The gear wanted here drives a hard-anodised aluminium rack, dry, at up to 273 rpm. It sits on a steel core that a motor turns.

Datum: the core's motor end, on the axis. The core is 14.1 mm across and 20 mm long, knurled, with a flat 6 mm from the axis at 180°. It has M4 threads 10 mm up, at 0° and 90°, and a key must reach their screws. The rack is module 1, 20°. Its pitch line runs 18 mm from the axis and its middle lies 20 mm up; its tooth tips are 5.4 mm wide.

The gear goes in through a 38.5 mm hole and may reach 28 mm up. The motor stalls at 1.9 N m, which puts 109 N on the teeth. 1,700 a year.

Acetal runs dry on anodised aluminium and can be turned and hobbed from bar, with no mould.

The pitch line at 18 mm would suit 36 plain teeth. I use 35 with a profile shift of 0.5, which has the same 38 mm outside diameter, passes the hole and has thicker roots. In a stall one tooth sees 109 / (5 × 1 × 0.45) = 48 MPa, below acetal's yield but not by much, so a crash at speed remains a risk.

The toothed wheel is 5 mm wide, from 18 to 23 mm up. An 18 mm hub below it surrounds the core. The seat is milled to 14 mm with a flat, as a broach could not pass the shoulder at its end, so the core's threads come to lie under the two 4.5 mm holes in the hub. It ends 20 mm up at a smaller bore of 11.8 mm, a shoulder that stops the core flush. The teeth are hobbed on that seat, so they run true to it.

The model, in CadQuery:

```python
"""Pinion. Origin: the hub's end."""

import math
import cadquery as cq

EDGE = 0.3
CLEAR = {1.6: 1.8, 2: 2.2, 2.5: 2.7, 4: 4.5, 5: 5.5}
SET_SCREW = 4
SET_SCREW_ANGLES = (0, 90)  # one on the motor shaft's flat, one on its round
MODULE = 1
PRESSURE_ANGLE = 20
PINION_W = 5
PINION_TEETH, PINION_SHIFT = 35, 0.5
HUB_D, HUB_L = 18, 18
CORE_SEAT_D = 14
CORE_L = 20
WHEEL_BORE = 11.8
CORE_FLAT = 6  # axis to the flat that clocks the core, so that its threads lie under the hub's holes
HUB_SCREW_AT = 10
RACK_PITCH = math.pi * MODULE
PINION_R = MODULE * PINION_TEETH / 2
PINION_DATUM_R = PINION_R + PINION_SHIFT * MODULE  # axis to the rack's pitch line
MOTOR_RIM_D = 25.4


def polar(radius, degrees):
    return radius * math.cos(math.radians(degrees)), radius * math.sin(math.radians(degrees))


def set_screw_holes(part, diameter, height=0):
    hole = cq.Workplane("YZ", origin=(0, 0, height)).circle(diameter / 2).extrude(MOTOR_RIM_D)
    for angle in SET_SCREW_ANGLES:
        part = part.cut(hole.rotate((0, 0, 0), (0, 0, 1), angle))
    return part


def pinion_sketch(plane):
    """Involute teeth, one of them on +x."""
    pressure = math.radians(PRESSURE_ANGLE)
    base, root, tip = PINION_R * math.cos(pressure), PINION_DATUM_R - 1.25 * MODULE, PINION_DATUM_R + MODULE
    step, thickness = 360 / PINION_TEETH, RACK_PITCH / 2 + 2 * PINION_SHIFT * MODULE * math.tan(pressure)

    def half_tooth(radius):
        roll = math.acos(base / radius)
        return math.degrees(thickness / (2 * PINION_R) + math.tan(pressure) - pressure - math.tan(roll) + roll)

    start = PINION_DATUM_R - 0.85 * MODULE  # the root's round begins here
    wheel = plane.moveTo(*polar(start, -half_tooth(start)))
    for k in range(PINION_TEETH):
        rising, falling = ([polar(r, k * step + side * half_tooth(r)) for r in (start, PINION_DATUM_R, tip)] for side in (-1, 1))
        wheel = (
            wheel.threePointArc(rising[1], rising[2])
            .threePointArc(polar(tip, k * step), falling[2])
            .threePointArc(falling[1], falling[0])
            .threePointArc(polar(root, (k + 0.5) * step), polar(start, (k + 1) * step - half_tooth(start)))
        )
    return wheel.close()


def core_section(diameter):
    """A round with the flat on -x, opposite the first set screw."""
    half_flat = math.sqrt((diameter / 2) ** 2 - CORE_FLAT**2)
    return (
        cq.Workplane("XY")
        .moveTo(-CORE_FLAT, -half_flat)
        .threePointArc((diameter / 2, 0), (-CORE_FLAT, half_flat))
        .close()
    )


wheel = pinion_sketch(cq.Workplane("XY", origin=(0, 0, HUB_L))).extrude(PINION_W)
seat = core_section(CORE_SEAT_D).extrude(CORE_L)
pinion = (
    cq.Workplane("XY")
    .circle(HUB_D / 2)
    .extrude(HUB_L)
    .faces("<Z")
    .edges()
    .chamfer(EDGE)
    .union(wheel)
    .faces("<Z")
    .workplane(origin=(0, 0, 0))
    .cskHole(WHEEL_BORE, CORE_SEAT_D + 2 * EDGE, 90)
    .cut(seat)
)
pinion = set_screw_holes(pinion, CLEAR[SET_SCREW], HUB_SCREW_AT)

result = pinion
```
